- Gives a thin aluminium barrel a thread for a screwed plastic cap. There is one at each end of a sealant gun's barrel.
- Datum: the barrel's end. From there the barrel has a seat 53.7 mm across and 17 mm long, with a groove 52.7 mm across between 2.5 and 5.5 mm.
- The cap has an internal M60 × 3 thread from 6.5 to 16.5 mm. Nearer the datum its bore is 56.8 mm.
- The cap pulls the collar toward the barrel's end with up to 3,000 N, and is tightened by hand with 5 N m.
- Sealant gets into the thread, and it must still turn by hand.
- The barrel is anodised already and cannot be heated.
- 100,000 a year.

Welding is out on a finished tube, and a press fit alone would be a poor thing to trust with 3,000 N. So the collar grips in two ways. Its 53.6 mm bore is pressed on the seat with 0.1 mm of interference, which holds it against turning. Then its skirt, 1 mm thick, is rolled into the groove, where its end bears on the groove's wall: 3,000 N on about 84 mm² is 36 MPa, little for 6061-T6.

The skirt is 55.6 mm across before rolling, so it clears the cap's 56.8 mm bore. Behind it the collar rises on a slope to the thread. The crests are 59.7 mm across, which leaves 0.3 mm of play for sealant and for the scatter of a plastic thread.

The collar is 14 mm long, bored, turned, threaded and parted off tube in one set-up. A small lead-in at the back helps it on to the seat.

The part in FreeCAD (millimetres):

```python
"""Collar. Carries the cap's thread. Its skirt is rolled into the barrel's groove, and bears the thrust on the groove's outer wall.
Z = 0 is the skirt's end, 2.5 mm in from the barrel's end, and Z points along the barrel, away from that end.
Drawn as rolled; rolled = False gives the collar as it is turned, before it is pressed on"""

import FreeCAD as App
import Part
from FreeCAD import Vector

SEAT_D = 53.7
SEAT_GRIP = 0.1
GROOVE_D = 52.7
GROOVE_W = 3
COLLAR_L, COLLAR_LEAD_IN, SKIRT_L, SKIRT_T = 14, 0.2, 4, 1
CAP_THREAD = 60
THREAD_PLAY = 0.3
COLLAR_D = CAP_THREAD - THREAD_PLAY
COLLAR_BORE = SEAT_D - SEAT_GRIP
SKIRT_D = COLLAR_BORE + 2 * SKIRT_T

rolled = True

bore, skirt, crest = COLLAR_BORE / 2, SKIRT_D / 2, COLLAR_D / 2
sink = (COLLAR_BORE - GROOVE_D) / 2 if rolled else 0
points = [
    Vector(bore - sink, 0, 0),
    Vector(skirt - sink, 0, 0),
    Vector(skirt - sink, 0, GROOVE_W - 1),
    Vector(skirt, 0, GROOVE_W),
    Vector(skirt, 0, SKIRT_L),
    Vector(crest, 0, SKIRT_L + crest - skirt),
    Vector(crest, 0, COLLAR_L),
    Vector(bore + COLLAR_LEAD_IN, 0, COLLAR_L),
    Vector(bore, 0, COLLAR_L - 1),
    Vector(bore, 0, GROOVE_W),
    Vector(bore - sink, 0, GROOVE_W - 1),
]
profile = Part.Face(Part.makePolygon(points + [points[0]]))
collar = profile.revolve(Vector(0, 0, 0), Vector(0, 0, 1), 360)

result = collar
Part.show(result)
```
